- Closes the rear of a sideboard and keeps the box square when it is shoved sideways with 300 N.
- Datum: middle of the opening's floor; x sideways, h up. The opening is 1,257 wide and 558 high.
- Grooves 4 mm wide and 5 mm deep run round all four sides. The sheet slides down from above before the top goes on.
- Two dividers touch its front face, centred at x = ±246, with pilots for 3.5 mm countersunk screws at h = 87, 215, 343 and 471.
- Two wall brackets, 20 mm wide, hang from the top at x = ±400 and pass through the plane of the sheet. Their wall screws are at h = 510, driven from inside the cabinet.
- Indoors, facing a wall. 3,000 a year.

The sheet lies loose in its grooves, so it stiffens the box through its eight screws. A shove of 300 N at the top, 558 mm up, is 167 N·m. With the box's corners taken as hinges, the outermost screws carry 196 N sideways and 85 N up or down, together 214 N each. The 4 mm holes clear the shanks, so the heads bear in their countersinks, 1.5 mm deep and 5.5 mm wide on average: that is 26 MPa, and MDF bears about 30. The upper four screws push 523 N through the sheet to the lower four; over the 492 x 3 mm between the two rows that is under 0.4 MPa of shear. So it is 3 mm MDF, walnut on the face seen in the cupboards, sawn and then routed.

At 1,266 x 567 mm it has 1 mm of play in the grooves each way, enough to slide down without binding. It rests on the lower groove's floor and still reaches 4 mm into the top.

Eight screws tie it to the dividers. Their holes are 4 mm with 7 mm countersinks, so the heads don't stand out behind.

For each bracket I cut a notch from the upper edge, 26 mm wide, which clears the bracket by 3 mm a side. Its round end is centred on the wall screw, so a driver has 13 mm all round, and a router bit leaves that shape anyway.

The part in CadQuery (millimetres):

```python
"""Back. The origin is the middle of the lower edge, on the rear face, 5 mm below the opening's floor: y = h + 5."""

import cadquery as cq

WIDTH = 1295
HEIGHT = 787
CLEAR = 185  # floor to underside
SLAB_T = 22
PROUD = 1
SIDE_T = 18
BOARD_T, BAY = 16, 476  # dividers; room between them
THIN_T = 3
GROOVE_DEEP = 5
PLAY = 1
OPEN_W, OPEN_H = WIDTH - 2 * (PROUD + SIDE_T), HEIGHT - CLEAR - 2 * SLAB_T
BACK_W, BACK_H = OPEN_W + 2 * GROOVE_DEEP - PLAY, OPEN_H + 2 * GROOVE_DEEP - PLAY
BOTH = (-1, 1)
BACK_SEAT = (4, 7)
BACK_SCREW_PITCH = 128
BACK_SCREW_HS = [OPEN_H / 2 + (k - 1.5) * BACK_SCREW_PITCH for k in range(4)]
BACK_SCREWS = [(s * (BAY + BOARD_T) / 2, h + GROOVE_DEEP) for s in BOTH for h in BACK_SCREW_HS]
BRACKET_X = 400
ANCHOR_DROP, NOTCH_W = 48, 26  # wall screw below the top; the driver reaches it through a notch in the back
NOTCH_DEEP = ANCHOR_DROP + NOTCH_W / 2 + GROOVE_DEEP - PLAY

result = (
    cq.Workplane("XY")
    .rect(BACK_W, BACK_H, centered=(True, False))
    .extrude(-THIN_T)
    .pushPoints([(s * BRACKET_X, BACK_H) for s in BOTH])  # notches for the wall brackets
    .slot2D(2 * NOTCH_DEEP, NOTCH_W, 90)
    .cutBlind(-THIN_T)
    .pushPoints(BACK_SCREWS)
    .cskHole(BACK_SEAT[0], BACK_SEAT[1], 90)
)
```
